The tips of a toboggan's seven curled deck strips are gripped between two identical parts, one above and one below. This is that part. It gathers the tips on one line and spreads the tow pull into them.

Interfaces, measured from the middle of the tip line:

- Tips 6.35 mm thick and 50.8 mm wide, at 52 mm pitch, 362.8 mm over all. Every tip must be held.
- An M5 tow bolt at x = ±152 mm, with a 12 mm collar on top. Its shank is 30 mm long, and below the lower part it must also pass a 2.5 mm steel lug and a 6.2 mm lock nut.
- Pull on each bolt: 330 N, forward and up.

Hands and shins touch it, and it is out in snow and rain. With two on each sled, 6,000 are needed a year.

The bolt limits the thickness: 30 - 6.35 - 2.5 - 6.2 leaves 14.95 mm for the pair. At 6.5 mm each, almost 2 mm of thread shows past the nut.

The strip is varnished hard maple, 363 mm long to cover all the tips and 28.5 mm wide, which seats the 12 mm collar well inside its edges. The long edges are rounded by 2 mm for hands and shins. That section comes straight off a moulder, so the strip only needs sawing, drilling in a jig and sanding at the ends. Left as sawn, the ends would be sharp, with no rounding at all, and they sit at the sides of the sled where hands and shins meet them. The sanding therefore rounds the outer edge and both corners of each end by 2 mm too. The inner edge of each end stays square, because it lies against the tips. The free corner of each outermost tip is flush with a corner of the strip and, left square, would stand about 0.8 mm proud of the rounding. The designer of the deck strips is asked to round those two corners by 2 mm as well.

Besides the 5.3 mm bolt holes there are four 3.3 mm rivet holes at 62.5 mm pitch. These miss the centre tip and catch the two beside it only 4.6 mm from their edges. Those three tips therefore get 3 mm pins at x = 0 and ±52 mm. The pin holes are blind, 3.5 mm deep from the inner face, so 3 mm of wood hides and traps the pins. The hole pattern is symmetrical, so one part serves above and below.

CAD program (CadQuery, mm):

```python
"""Cap strip. Its face toward the slats is at z = 0."""

import cadquery as cq

SIDES = (-1, 1)
SLAT_W = 50.8
SLAT_GAP = 1.2  # room to swell in the wet
SLAT_X = [i * (SLAT_W + SLAT_GAP) for i in range(-3, 4)]
CAP_L, CAP_W, CAP_T, CAP_EDGE = 363, 28.5, 6.5, 2
RIVET_HOLE = 3.3
RIVET_PITCH = 62.5
RIVET_X = [(i - 1.5) * RIVET_PITCH for i in range(4)]
PIN_HOLE = 3.3
PIN_DEPTH = 3.5
PIN_X = SLAT_X[2:5]  # the three slats that have no rivet or bolt near their middle
RING_X = 152
BOLT_HOLE = 5.3
CAP_HOLES = [*((x, RIVET_HOLE) for x in RIVET_X), *((side * RING_X, BOLT_HOLE) for side in SIDES)]

strip = (
    cq.Workplane("XY")
    .box(CAP_L, CAP_W, CAP_T, centered=(True, True, False))
    .edges("|X or |Z or >Z")  # all but the inner edge of each end, which lies against the tips
    .fillet(CAP_EDGE)
)
for x, d in CAP_HOLES:
    strip = strip.faces(">Z").workplane(origin=(0, 0, 0)).pushPoints([(x, 0)]).hole(d)
strip = (
    strip.faces("<Z")
    .workplane(origin=(0, 0, 0))
    .pushPoints([(x, 0) for x in PIN_X])
    .hole(PIN_HOLE, PIN_DEPTH)
)

result = strip
```
